On the port rear corner of a simulator's boarding deck, the side rail should sweep down into the bulwark in one smooth line. All sizes are from the cabin's centre on the hall floor: x aft, y outboard, z up, in mm.

The side rail, an aluminium flat oval 100 wide, 160 high and 4 thick with 48 mm corners, ends at x 2880, centred on y 2420, z 4290. The rear rail, 60 by 180 with 28 mm corners, comes from inboard to y 2370, centred on x 3120, z 4140. The aluminium bulwark's top is at z 3700. Its corner turns about x 2840, y 2095, with a radius of 484 at the top, leaning out to 575 at z 3420, and a 40 mm rounded edge.

Someone may fall against the rail's top with 1 kN from any side. Stay forward of x 3400. Joints are to be dressed flush. 40 a year.

The piece changes from a level oval to an upright one and ends on a rounded, leaning corner. Folding that from sheet would leave many seams to dress. A sand casting gives it in one piece at 40 a year, and A356 welds to the aluminium rails and bulwark.

It starts with the side rail's own outline, then bends down with radii of 110 mm inside and 260 outside. The front is upright at x 3040; the back leans aft by 10°, so the post widens toward its foot. The foot is cut to the bulwark's corner and runs down over its edge to z 3450, which gives the weld length on two faces.

The rear rail's square end doesn't lie wholly on the post's flat side: its upper aft corner reaches 18 mm on to the 48 mm rounding, and without more metal there it would stand up to 3.6 mm off. So a land with the rail's own outline is cast on the rounding, and comes to within 0.1 mm of the rail's end. The rail is cut square, welded all round and dressed flush with the land.

A wall of 6 mm is more than 1 kN needs: sideways, 670 mm above the bulwark, it makes about 6 MPa. It is there so that the metal fills the mould and bears welding. The hollow is open at both ends, so the core is held at both.

The model, in FreeCAD:

```python
"""Corner post. The port one, so outboard is -y here. It is hollow, and its foot sits over the bulwark's edge."""

import math
import FreeCAD as App
import Part
from FreeCAD import Vector

GROOVE_Z = 3200
KNUCKLE_Z = 3420
BULWARK_Z = 3700
NOSE_X, TAIL_X, SIDE_Y, WAIST_X, CORNER_R = -3506, 3400, 2740, 450, 560  # plan, at its groove, of the cabin's skirt, which carries the bulwark
BOW = (70, 270, 130)  # how far the nose, the side's front and the side's rear fall back
UPPER_DRAFT = 4
BULWARK_LEAN = 18
EDGE_R = 40
RAIL_Y = 2420
RAIL_Z = 4290
RAIL_H = 160
RAIL_W = 100
RAIL_ROUND = 48
REAR_RAIL_X, REAR_RAIL_Z, REAR_RAIL, REAR_RAIL_ROUND = 3120, 4140, (60, 180), 28
CORNER_JOINT, CORNER_X, CORNER_LEAN, CORNER_WALL = 2880, (3040, 3160), 10, 6  # where the casting begins; its upright front, and its leaning back at the rail's top
CORNER_SWEEP, CORNER_HEEL, CORNER_TOE = (110, 260), (3570, 600), 3450  # radii inside and outside; height and radius at which its back turns upright; where it ends


def tan(degrees):
    return math.tan(math.radians(degrees))


def outline(points, bends, y=0):
    """Upright face at y through the (x, z) points; bends gives the radius of each rounded one."""
    corners = [Vector(x, y, z) for x, z in points]
    stops = []
    for i, corner in enumerate(corners):
        if points[i] not in bends:
            stops.append([corner])
            continue
        radius = bends[points[i]]
        back = (corners[i - 1] - corner).normalize()
        ahead = (corners[(i + 1) % len(corners)] - corner).normalize()
        half = back.getAngle(ahead) / 2
        reach = radius / math.tan(half)
        middle = corner + (back + ahead).normalize() * (radius / math.sin(half) - radius)
        stops.append([corner + back * reach, middle, corner + ahead * reach])
    edges = []
    for i, stop in enumerate(stops):
        edges.append(Part.makeLine(stops[i - 1][-1], stop[0]))
        if len(stop) == 3:
            edges.append(Part.Arc(*stop).toShape())
    return Part.Face(Part.Wire(edges))


def skirt_corner():
    """Centre of the skirt's rear corner on the port side."""
    a, b = Vector(NOSE_X + BOW[0], BOW[1] - SIDE_Y, 0), Vector(TAIL_X, BOW[2] - SIDE_Y, 0)
    side = Part.Circle(a, Vector(WAIST_X, -SIDE_Y, 0), b)
    x = TAIL_X - CORNER_R
    return Vector(x, side.Center.y - math.sqrt((side.Radius - CORNER_R) ** 2 - (x - side.Center.x) ** 2), 0)


RAIL_TOP = RAIL_Z + RAIL_H / 2
KNUCKLE_INSET = (GROOVE_Z - KNUCKLE_Z) * tan(UPPER_DRAFT)
ROOT_GAP = 0.2  # half of it is left between the post's foot and the bulwark, and between its land and the rear rail, for the weld


def corner_body(d, beyond=0):
    """All that lies d inside the port corner post's outer face; it runs on by beyond at both ends."""
    (front, back), (heel_z, heel_r), start, toe = CORNER_X, CORNER_HEEL, CORNER_JOINT - beyond, CORNER_TOE - beyond
    heel_x, slant = back + (RAIL_TOP - heel_z) * tan(CORNER_LEAN) - d, d * tan(CORNER_LEAN / 2)
    bends = {(front + d, RAIL_TOP - RAIL_H + d): CORNER_SWEEP[0] + d, (back - d * tan(45 - CORNER_LEAN / 2), RAIL_TOP - d): CORNER_SWEEP[1] - d, (heel_x, heel_z - slant): heel_r - d}
    throat, crown, heel = bends
    half = RAIL_W / 2 - d
    side = outline([(start, throat[1]), throat, (throat[0], toe), (heel_x, toe), heel, crown, (start, crown[1])], bends, -RAIL_Y - half)
    body = side.extrude(Vector(0, 2 * half, 0))
    rims = [e for e in body.Edges if e.BoundBox.YLength < 1 and e.CenterOfMass.x > start + 1 and e.CenterOfMass.z > toe + 1]
    return body.makeFillet(RAIL_ROUND - d, rims)


def face(z):
    return CORNER_R - KNUCKLE_INSET - (z - KNUCKLE_Z) * tan(BULWARK_LEAN) + ROOT_GAP / 2, z


# a land, which carries the rear rail's end where the post's side rounds off
land = Part.makeBox(
    REAR_RAIL[0], CORNER_WALL, REAR_RAIL[1],
    Vector(REAR_RAIL_X - REAR_RAIL[0] / 2, -(RAIL_Y - RAIL_W / 2 + ROOT_GAP / 2) - CORNER_WALL, REAR_RAIL_Z - REAR_RAIL[1] / 2))
land = land.makeFillet(REAR_RAIL_ROUND, [e for e in land.Edges if e.BoundBox.XLength < 1 and e.BoundBox.ZLength < 1])

bulwark = outline([(0, KNUCKLE_Z), face(KNUCKLE_Z), face(BULWARK_Z), (0, BULWARK_Z)], {face(BULWARK_Z): EDGE_R})
bulwark = bulwark.revolve(Vector(0, 0, 0), Vector(0, 0, -1), 90).translated(skirt_corner())

post = corner_body(0).fuse(land).removeSplitter()
post = post.cut(corner_body(CORNER_WALL, 1)).cut(bulwark)

result = post.removeSplitter()
Part.show(result)
```
